We need the part that carries the left arm's shoulder drive on the torso frame of a service robot. Take the drive's axis as zero, with y to the rear and z up.

Two upright 30 mm square posts stand at y −53 and +97. Each has M5 threads in its outer face at z −65 and +20. The drive, 62 mm across, sits outboard with its back toward the posts: six M3 threads on a 55 mm circle, the first 30° above the rearward line. Its cables leave on the axis (10 mm bundle) and through an 8 mm sleeve at y 21.3. The robot's top plate rests at z 37 and is held by M4 screws from above at y −53, 52 and 97, 4 mm outside the posts' faces.

The arm puts 30 N m about the axis and 35 N m across it. It works inside the shell, dry. Two a year.

Everything lies in one plane, so this is a flat plate: 6061-T6, laser-cut, then drilled, countersunk and tapped. No bend is needed.

The top plate's M4 screws set the thickness. They enter the upper edge, and 8 mm leaves 2 mm of metal on each side of the thread. The threads are 9 mm deep and stop above the upper post holes.

At 180 × 116 mm the plate covers both posts to their outer edges and ends 14 mm below the lower screws. The 35 N m goes into screws 85 mm apart in height: 412 N, shared by two posts.

Six countersunk M3 screws hold the drive from the post side. At 30 N m each carries 30 / (6 × 0.0275) = 182 N in shear. A 14 mm hole on the axis clears the cable bundle, and an 8 mm hole beside it grips the sleeve.

The part in CadQuery (millimetres):

```python
"""Left shoulder plate.

Drawn flat: x to the rear, y up, z outboard from the posts' outer faces.
The drive's axis, the brief's zero, is at x -112, y 1215.
"""

import cadquery as cq

PITCH = {4: 0.7}
CLEAR = {3: 3.4, 5: 5.5}
SHOULDER_Y = -112
SHOULDER_Z = 1215
POST_Y = (-165, -15)
POST_TOP = 1252
SHOULDER_PLATE_Z = (1150, 1235)
SHOULDER_PLATE_T = 8
MODULE = {"large": dict(ties=55, stator=(31, 48, 16))}
SLEEVE_D = 8

TOP_SCREW_Y = (-165, -60, -15)
SHOULDER_PLATE_SCREWS = [(y, z) for y in POST_Y for z in SHOULDER_PLATE_Z]

lead_way = MODULE["large"]["stator"][1] / 2 - 2.7

x0, x1 = POST_Y[0] - 15, POST_Y[1] + 15
y0 = SHOULDER_PLATE_Z[0] - 14

plate = (
    cq.Workplane("XY", origin=(x0, y0, 0))
    .box(x1 - x0, POST_TOP - y0, SHOULDER_PLATE_T, centered=False)
    .edges("|Z")
    .fillet(3)
)

# The holes of a link that lies on a module's back, sunk from the inboard face
inboard = cq.Workplane(
    cq.Plane(origin=(SHOULDER_Y, SHOULDER_Z, 0), xDir=(1, 0, 0), normal=(0, 0, -1))
)
plate = (
    plate.copyWorkplane(inboard)
    .polarArray(MODULE["large"]["ties"] / 2, 30, 360, 6)
    .cskHole(CLEAR[3], 6.8, 90)
)
plate = plate.copyWorkplane(inboard).pushPoints([(0, 0)]).hole(14)
plate = plate.copyWorkplane(inboard).pushPoints([(lead_way, 0)]).hole(SLEEVE_D)

# Screws into the posts
plate = (
    plate.copyWorkplane(cq.Workplane("XY", origin=(0, 0, SHOULDER_PLATE_T)))
    .pushPoints(SHOULDER_PLATE_SCREWS)
    .hole(CLEAR[5])
)

# Threads are drawn plain, at the major diameter; drilled three pitches deeper
top = cq.Workplane("XZ", origin=(0, POST_TOP, SHOULDER_PLATE_T / 2))
top_screws = [(y, 0) for y in TOP_SCREW_Y]
plate = (
    plate.copyWorkplane(top)
    .pushPoints(top_screws)
    .circle((4 - PITCH[4]) / 2)
    .cutBlind(9 + 3 * PITCH[4])
)
plate = plate.copyWorkplane(top).pushPoints(top_screws).circle(4 / 2).cutBlind(9)

result = plate
```
